Eight narrow fingers and one thicker arcing finger share the 1,250 A of a breaker pole. Each rocks on a common pin, pressed onto the fixed contact by its own spring. Design the narrow finger. Datum: the pin's axis; the fixed contact lies to the rear.

- Pin: 8 mm. Rocking: about 6 degrees.
- Neighbours: narrow fingers stand at a pitch of 5.4 mm.
- Contact tip: 5 x 8 mm, 3 mm thick, on the rear face, which lies 8 mm behind the pin; centred 44 mm above it.
- Spring: at least 80 N, 8 mm in front of the pin, 31.5 or 36.5 mm above it.
- Stop when open: on the front face, 36 to 44 mm below the pin.
- Braid: pressed end 5 x 16 mm, joined at the bottom.
- Current: 130 A lasting. In a 50 kA fault the current loop pushes the whole finger forward; the tip must stay shut.
- 36,000 a year.

A finger must conduct, rock freely and stay shut in a fault. It is a flat lever of hard ETP copper strip. At 36,000 a year it is blanked in a press tool; the pivot hole is drilled, and silver plating follows once the tip is brazed on.

- **Thickness, 5 mm.** At a pitch of 5.4 mm it leaves 0.4 mm between neighbours, so each finger moves alone.
- **Width, 16 mm.** Beside the 8.2 mm pivot hole, (16 - 8.2) x 5 = 39 mm2 remain: 130 / 39 = 3.3 A/mm2, the highest in the finger.
- **Tail, 46 mm.** It is longer than the tip's 44 mm arm. The fault loop pushes on both, and the longer tail turns the tip toward the fixed contact. The tail also covers the stop, and its end face matches the braid.
- **Tip force.** With the lower spring position it is 80 x 31.5 / 44 = 57 N.
- **Top.** It ends 1 mm above the tip, with its front corner bevelled.

The part in build123d (millimetres):

```python
"""Main finger."""

from build123d import *

def both(size):
    return (-size, size)


O = (0, 0)
MAIN_TIP_Z = 232
CARRIER = (203, 118)
FINGER_PIVOT = (-13, 70)
FINGER_T = 5
FINGER_W = 16
FINGER_TAIL = 46
FINGER_BORE = 8.2
CUT = Mode.SUBTRACT
X, Y, Z = Vector(1, 0, 0), Vector(0, 1, 0), Vector(0, 0, 1)
AXES = {"x": X, "y": Y, "z": Z}
VIEWS = {"x": Plane.YZ, "y": Plane.XZ, "z": Plane.XY}


def view(axis, level):
    """The sketch plane square to an axis."""
    return Plane(AXES[axis] * level, VIEWS[axis].x_dir, VIEWS[axis].z_dir)


def outline(*corners):
    """A polygon; a third number rounds that corner."""
    if sum(a[0] * b[1] - a[1] * b[0] for a, b in zip(corners, corners[1:] + corners[:1])) < 0:
        corners = corners[::-1]
    with BuildSketch() as sketch:
        Polygon(*[c[:2] for c in corners], align=None)
        for radius in sorted({c[2] for c in corners if len(c) > 2}):
            fillet([sketch.vertices().sort_by_distance((*c[:2], 0))[0] for c in corners if c[2:] == (radius,)], radius)
    return sketch.sketch


def discs(points, d):
    with BuildSketch() as sketch:
        with Locations(*points):
            Circle(d / 2)
    return sketch.sketch


def prism(axis, start, end, sketch, mode=Mode.ADD):
    extrude(view(axis, min(start, end)) * sketch, abs(end - start), dir=AXES[axis], mode=mode)


def holes(axis, start, end, points, d):
    prism(axis, start, end, discs(points, d), CUT)


t = FINGER_T
top_z = MAIN_TIP_Z + 5

top, half = top_z - CARRIER[1] - FINGER_PIVOT[1], FINGER_W / 2
with BuildPart() as part:
    prism("x", *both(t / 2), outline((-half, -FINGER_TAIL), (half, -FINGER_TAIL), (half, top - 7, 5), (1, top, 3), (-half, top)))
    holes("x", *both(t / 2), [O], FINGER_BORE)

result = part.part
```
